- Job: gives the drive pinion of a take-out robot's carriage something to run along, on top of a steel beam.
- Pinion: module 2, 20 degrees, 24 teeth, upright axis 24 mm from the rack's pitch line. Its teeth run from 3 to 19 mm above the beam's top. The drive's mount can shift to set the mesh.
- Travel of the pinion's axis: 1,400 mm.
- Beam: flat top with a 6 mm wall that can be drilled and tapped anywhere.
- Room: 30 mm behind the pitch line to the carriage's guide blocks, and 42 mm to the rail they run on; 30 mm above the beam to the carriage; 160 mm beyond each end of travel.
- Force along the teeth: 250 N steady, 750 N peak.
- Workshop air, light grease.
- 300 a year.

The pinion needs 1,400 mm of teeth. I cut 240, which makes 1,508 mm and leaves 108 mm to share between the two ends.

The blank is 19.05 mm square C45 bar. Laid on the beam, it reaches just to the top of the pinion's teeth, so the full 16 mm face works without a packing strip. At 750 N the tooth root sees about 750 / (16 x 2 x 0.48) = 49 MPa, so the steel stays unhardened. Blackening helps to hold the grease.

Each tooth gap is 0.15 mm wider than half the pitch, for backlash. The drive's mount sets the rest.

Nine countersunk M5 screws, 180 mm apart, hold the bar down. They stand 10 mm behind the pitch line, between the tooth roots and the back. Saw, tooth cutter and drill do all the work.

The part in FreeCAD (millimetres):

```python
"""Rack. Origin on the pitch line, at the middle of the bar's length and height: the beam's top is at z = -SLAB / 2, and the teeth point to +y."""

import math
import FreeCAD as App
import Part
from FreeCAD import Vector

DOWN = Vector(0, 0, -1)
CLEARANCE = {3: 3.4, 4: 4.5, 5: 5.5, 6: 6.6, 8: 9, 10: 11, 16: 17.5}
SINK_D = 11.2  # ISO 10642 M5


def row(middle, pitch, count):
    return [middle + pitch * (k - (count - 1) / 2) for k in range(count)]


SLAB = 19.05
MODULE = 2
RACK_TEETH = 240
BACKLASH = 0.15
TOOTH = MODULE * math.pi
RACK_L = RACK_TEETH * TOOTH
RACK_SCREWS = [Vector(x, -10, SLAB / 2) for x in row(0, 180, 9)]  # where the heads bear


def countersink(d, length, head):
    hole = Part.makeCylinder(CLEARANCE[d] / 2, length, head, DOWN)
    sink = Part.makeCone(SINK_D / 2, 0, SINK_D / 2, head, DOWN)
    return hole.fuse(sink)


flank = math.tan(math.radians(20))
half, root = TOOTH / 4 + BACKLASH / 2, 1.25 * MODULE
gap = [(-half - MODULE * flank, MODULE), (-half + root * flank, -root), (half - root * flank, -root), (half + MODULE * flank, MODULE)]
teeth = [(mid + x, y) for mid in row(0, TOOTH, RACK_TEETH) for x, y in gap]
corners = [(-RACK_L / 2, MODULE - SLAB), (-RACK_L / 2, MODULE), *teeth, (RACK_L / 2, MODULE), (RACK_L / 2, MODULE - SLAB)]
points = [Vector(x, y, -SLAB / 2) for x, y in corners]
rack = Part.Face(Part.makePolygon(points + points[:1])).extrude(Vector(0, 0, SLAB))
for head in RACK_SCREWS:
    rack = rack.cut(countersink(5, 25, head))

result = rack
Part.show(result)
```
